This is the driven arm of a delta robot, between a reducer and a pair of rods. Datum: the shoulder axis and the mid-plane between the two rods.

- The reducer's output face is 24 mm from the mid-plane, on the left as one looks outward from the shoulder. It has a 31.5 mm centring bore, eight M6 threads on a 50 mm circle, and on that circle, on the arm's outward side, a 6 mm dowel standing 7 mm out.
- At 253 mm out and 23 mm down, a ball stud screws in from each side, parallel to the shoulder axis. The collars seat 48 mm apart. Each stud has a 6.5 mm pilot, 5 mm long, then an M6 thread that ends 16 mm deep.
- A cable follows the arm on the side away from the reducer and needs two M5 fixing points.

Torque peaks at 170 N m and reverses several times a second, so keep inertia low. Each rod carries up to 310 N and leans up to 30° sideways, out of the plane in which the arm swings. Three per robot, 900 a year.

Low inertia with bending mainly in the plane of swing calls for an I section. I mill it from 6061 bar, pocketed from both sides, 42 mm high with 3 mm flanges and a 4 mm web. Even the full 170 N m gives only 170,000 / 5,970 = 28 MPa. The rods' sideways lean bends the flanges edgewise and adds at most 2 x 310 x 0.5 x 253 / 2,310 = 34 MPa. This pull acts 23 mm below the arm's middle, so it also twists the arm by 2 x 310 x 0.5 x 23 = 7,130 N mm. The flanges, joined at hub and tip, take the twist as opposite side loads of 7,130 / 39 = 183 N, which bend each flange by up to 183 x 253 / 2 / 1,152 = 20 MPa more. Together that is 82 MPa, still below the 95 MPa or so that 6061-T6 stands in long fatigue. Toward the tip the bending falls, and the arm gets lower.

A 3 mm high pilot centres the hub. At about 9 kN each, eight M6 screws carry 8 x 9,000 x 0.15 x 0.025 = 270 N m by friction, so the dowel only sets the angle. It sits in a radial slot, 7 mm long, which doesn't fight the pilot. The screw heads are sunk into the floor of a 61 mm recess.

The tip keeps the full 48 mm width for the stud seats, with reamed pilot bores ahead of the threads. Two 16 mm bosses with ribs hold the M5 threads for the cable. Pocket corners have 3 to 4 mm radius, for a 6 mm end mill.

The part in CadQuery (millimetres):

```python
"""Upper arm."""

import math
import cadquery as cq

ARM_REACH, TIP_DROP = 253, 23
OUTPUT_PCD = 50
OUTPUT_PILOT_D = 31.5
OUTPUT_SCREWS = 8
ARM_W, ARM_H, HUB_R, HUB_BLEND, TIP_R, CROWN_R = 48, 42, 33, 30, 7, 115
KNEE_X, KNEE_R, THROAT_AT, THROAT_R = 175, 100, (218, -15), 50
HUB_RAMP_X, HUB_RAMP = 36, 5  # the hub's free side falls away by this angle
ARM_WALL, ARM_WEB, POCKET_CORNER, POCKET_END_X = 3, 4, 4, 243  # the pockets' corners have an end mill's radius
ARM_BOSSES, ARM_BOSS_D, ARM_BOSS_BORE, ARM_BOSS_Y, ARM_RIB_T, ARM_RIB_Y = ((61, 0), (193, -1)), 16, 8, 21, 7, 15
BOSS_SINK, BOSS_THREAD = 10, 11  # behind its mouth each boss is tapped M5 for a cable clip
RECESS_D, RECESS_Y, HUB_SINK_D, HUB_SINK, HUB_BORE, HUB_PILOT_H = 61, -3, 10.5, 7, 24, 3
DOWEL_D = 6
DOWEL_SLOT_L = 7
DOWEL_SLOT_DEPTH = 7.5
STUD_PILOT_D = 6.5
STUD_PILOT_L = 5
STUD_SINK_D = 7.2
STUD_M = 6
STUD_THREAD_L = 9
STUD_RELIEF_L = 2
FIT = 0.03
LEAD_IN = 0.5
PITCH = {5: 0.8, 6: 1}
CLEAR = {6: 6.6}


def polar(r, turn):
    return r * math.cos(math.radians(turn)), r * math.sin(math.radians(turn))


def ring_of(r, count, start=0):
    return [polar(r, start + 360 * k / count) for k in range(count)]


def drill(points, y, d, depth):
    """Pins at these (x, z) points that run from y along the y axis."""
    return cq.Workplane("XZ", origin=(0, y, 0)).pushPoints(points).circle(d / 2).extrude(-depth)


def turned(*outline):
    """The body of revolution about y with these (radius, y) corners."""
    return cq.Workplane("XY").polyline(outline).close().revolve(360, (0, 0, 0), (0, 1, 0))


def corner(face, x, y):
    return min(face.Vertices(), key=lambda v: (v.Center() - cq.Vector(x, y)).Length)


OUTPUT_HOLES = ring_of(OUTPUT_PCD / 2, OUTPUT_SCREWS, 180 / OUTPUT_SCREWS)


def arm_outline():
    top, tip = ARM_H / 2, cq.Vector(ARM_REACH, -TIP_DROP)
    crown = cq.Vector(ARM_REACH - math.sqrt((CROWN_R - TIP_R) ** 2 - (CROWN_R - top - TIP_DROP) ** 2), top - CROWN_R)
    ray = (tip - crown).normalized()
    brow = tip + ray * TIP_R
    crown_mid = crown + (ray + cq.Vector(0, 1)).normalized() * CROWN_R
    back = cq.Vector(*THROAT_AT) - tip
    chin_turn = math.degrees(math.atan2(back.y, back.x) + math.acos(TIP_R / back.Length))
    chin = tip + cq.Vector(*polar(TIP_R, chin_turn))
    root = math.sqrt(HUB_R ** 2 - top ** 2)
    wire = (
        cq.Workplane("XY")
        .moveTo(chin.x, chin.y)
        .threePointArc(tip + cq.Vector(*polar(TIP_R, -40)), brow)
        .threePointArc(crown_mid, (crown.x, top))
        .lineTo(root, top)
        .threePointArc((-HUB_R, 0), (root, -top))
        .lineTo(KNEE_X, -top)
        .lineTo(*THROAT_AT)
        .close()
        .val()
    )
    outline = cq.Face.makeFromWires(wire)
    outline = outline.fillet2D(HUB_BLEND, [corner(outline, root, top), corner(outline, root, -top)])
    outline = outline.fillet2D(KNEE_R, [corner(outline, KNEE_X, -top)])
    outline = outline.fillet2D(THROAT_R, [corner(outline, *THROAT_AT)])
    return outline.outerWire()


def rounded(sketch, r):
    """The sketch's faces with every sharp corner rounded, as an end mill leaves a pocket."""
    pockets = cq.Sketch()
    for face in sketch:
        for core in face.outerWire().offset2D(-r):
            for wire in core.offset2D(r):
                pockets.face(wire)
    return pockets


def arm_pockets(outline):
    """Each level of the side pockets: the y of its floor and its outlines."""
    end_x, end_y = polar(ARM_H / 2, -30)
    whole = (
        cq.Sketch()
        .face(outline.offset2D(-ARM_WALL)[0])
        .circle(HUB_R + 1, mode="s")
        .push([(POCKET_END_X + end_x, -TIP_DROP / 2 + end_y)])
        .rect(ARM_H, ARM_H, angle=-30, mode="s")
        .reset()
        .clean()
    )
    upper = rounded(whole, POCKET_CORNER)
    middle = upper.copy().push(ARM_BOSSES).circle(ARM_BOSS_D / 2, mode="s").reset()
    lower = middle.copy().push(ARM_BOSSES).rect(ARM_RIB_T, 2 * ARM_H, mode="s").reset().clean()
    return [(ARM_BOSS_Y, upper), (ARM_RIB_Y, middle), (ARM_WEB / 2, rounded(lower, POCKET_CORNER - 0.9))]


def stud_seat(x, z):
    """A thread and a reamed pilot bore from the -y side of a bar that lies along y."""
    mouth = -ARM_W / 2
    sink, pilot, thread = STUD_SINK_D / 2, STUD_PILOT_D / 2, STUD_M / 2
    core = (STUD_M - PITCH[STUD_M]) / 2
    pilot_end = mouth + STUD_PILOT_L + 0.5
    thread_end = mouth + STUD_PILOT_L + STUD_RELIEF_L + STUD_THREAD_L + 2
    core_end = thread_end + 3 * PITCH[STUD_M]
    return turned(
        (0, mouth),
        (sink, mouth),
        (pilot, mouth + sink - pilot),
        (pilot, pilot_end),
        (thread, pilot_end),
        (thread, thread_end),
        (core, thread_end),
        (core, core_end),
        (0, core_end),
    ).translate((x, 0, z))


side = ARM_W / 2
outline = arm_outline()
arm = cq.Workplane("XZ").placeSketch(cq.Sketch().face(outline)).extrude(side, both=True)
for floor, pockets in arm_pockets(outline):
    for way in (1, -1):
        arm = arm.cut(cq.Workplane("XZ").workplane(offset=way * floor).placeSketch(pockets).extrude(way * side))

ramp = (
    cq.Workplane("XY")
    .polyline([
        (HUB_RAMP_X, -side),
        (HUB_RAMP_X - 100, 100 * math.tan(math.radians(HUB_RAMP)) - side),
        (HUB_RAMP_X - 100, -side),
    ])
    .close()
    .extrude(2 * HUB_R, both=True)
)
arm = arm.cut(ramp)

pilot, end = (OUTPUT_PILOT_D - FIT) / 2, side + HUB_PILOT_H
arm = arm.union(turned((0, side), (pilot, side), (pilot, end - LEAD_IN), (pilot - LEAD_IN, end), (0, end)))
arm = arm.cut(turned((0, -side), (RECESS_D / 2, -side), (RECESS_D / 2, RECESS_Y), (HUB_BORE / 2, RECESS_Y), (HUB_BORE / 2, end), (0, end)))

dowel_slot = (
    cq.Workplane("XZ", origin=(0, side, 0))
    .center(OUTPUT_PCD / 2, 0)
    .slot2D(DOWEL_SLOT_L, DOWEL_D + FIT)
    .extrude(DOWEL_SLOT_DEPTH)
)
arm = arm.cut(dowel_slot)

tip_seat = stud_seat(ARM_REACH, -TIP_DROP)
arm = arm.cut(tip_seat).cut(tip_seat.mirror("XZ"))

arm = arm.cut(drill(OUTPUT_HOLES, RECESS_Y, CLEAR[6], side - RECESS_Y))
arm = arm.cut(drill(OUTPUT_HOLES, RECESS_Y, HUB_SINK_D, HUB_SINK))

arm = arm.cut(drill(ARM_BOSSES, -ARM_BOSS_Y, ARM_BOSS_BORE, BOSS_SINK))
arm = arm.cut(drill(ARM_BOSSES, ARM_BOSS_Y, ARM_BOSS_BORE, -BOSS_SINK))
arm = arm.cut(drill(ARM_BOSSES, BOSS_SINK - ARM_BOSS_Y, 5 - PITCH[5], 2 * (ARM_BOSS_Y - BOSS_SINK)))
arm = arm.cut(drill(ARM_BOSSES, BOSS_SINK - ARM_BOSS_Y, 5, BOSS_THREAD))

result = arm
```
